- While this part sits in its socket, a satellite's power is off. It is pulled by hand before flight and put back on the ground, many times.
- Datum: the floor of the socket's bore. The bore is 2.5 mm wide and its mouth lies 12.5 mm from the floor, flush with the panel.
- A sprung contact with a nib of 0.6 mm radius sits 3 mm from the floor. Empty, the nib rests 0.525 mm from the axis. It must be held at least 0.3 mm further out.
- The same contact has to keep the part from falling out; pull between 3 and 20 N.
- A tag 0.5 mm thick with a 2.5 mm hole is carried along, outside the panel.
- Launch rules: nothing beyond 17 mm from the datum.
- Clean rooms and damp laboratories; 20 a year.

The contact does two jobs here, as switch and as detent, so the tip's profile matters most. The nose is 0.9 mm wide and slips under the waiting nib; a cone 1.4 mm long then lifts it. At 3 mm from the tip a groove of 1.85 mm diameter catches the nib and holds it 0.4 mm open. Both flanks slope at 45°, so a straight pull lifts the nib out again. I estimate 4.5 N, to be tested with the bought socket.

The shank is 2.45 mm in diameter, for an easy fit in the bore. The head begins at 13.5 mm, which leaves 1 mm outside the panel for the tag. It is 7 mm wide and 3 mm long for the fingers, and ends at 16.5 mm, inside the launch limit.

All of this is round, so it is turned from 303 stainless bar, which cuts freely, and passivated against damp hands.

CAD program (FreeCAD, mm):

```python
"""Safety pin."""

import FreeCAD as App
import Part
from FreeCAD import Vector

LEAD_IN = 0.5
SAFETY_D = 2.45
SAFETY_HEAD_D = 7
SAFETY_HEAD_L = 3
SAFETY_NOSE_D, SAFETY_NOSE_L = 0.9, 1.4
DETENT_AT, DETENT_D, DETENT_FLAT, DETENT_RAMP = 3, 1.85, 0.6, 0.3  # from the pin's tip
SAFETY_L = 13.5


def turned(points):
    """The solid that the profile (radius, z) sweeps about z."""
    corners = [Vector(r, 0, z) for r, z in points]
    profile = Part.Face(Part.makePolygon(corners + corners[:1]))
    return profile.revolve(Vector(0, 0, 0), Vector(0, 0, 1), 360)


DETENT_EDGE = DETENT_FLAT / 2 + DETENT_RAMP
SAFETY_PROFILE = [(0, 0), (SAFETY_NOSE_D / 2, 0), (SAFETY_D / 2, SAFETY_NOSE_L), (SAFETY_D / 2, DETENT_AT - DETENT_EDGE), (DETENT_D / 2, DETENT_AT - DETENT_FLAT / 2), (DETENT_D / 2, DETENT_AT + DETENT_FLAT / 2),
                  (SAFETY_D / 2, DETENT_AT + DETENT_EDGE), (SAFETY_D / 2, SAFETY_L), (SAFETY_HEAD_D / 2, SAFETY_L), (SAFETY_HEAD_D / 2, SAFETY_L + SAFETY_HEAD_L - LEAD_IN),
                  (SAFETY_HEAD_D / 2 - LEAD_IN, SAFETY_L + SAFETY_HEAD_L), (0, SAFETY_L + SAFETY_HEAD_L)]

result = turned(SAFETY_PROFILE)
Part.show(result)
```
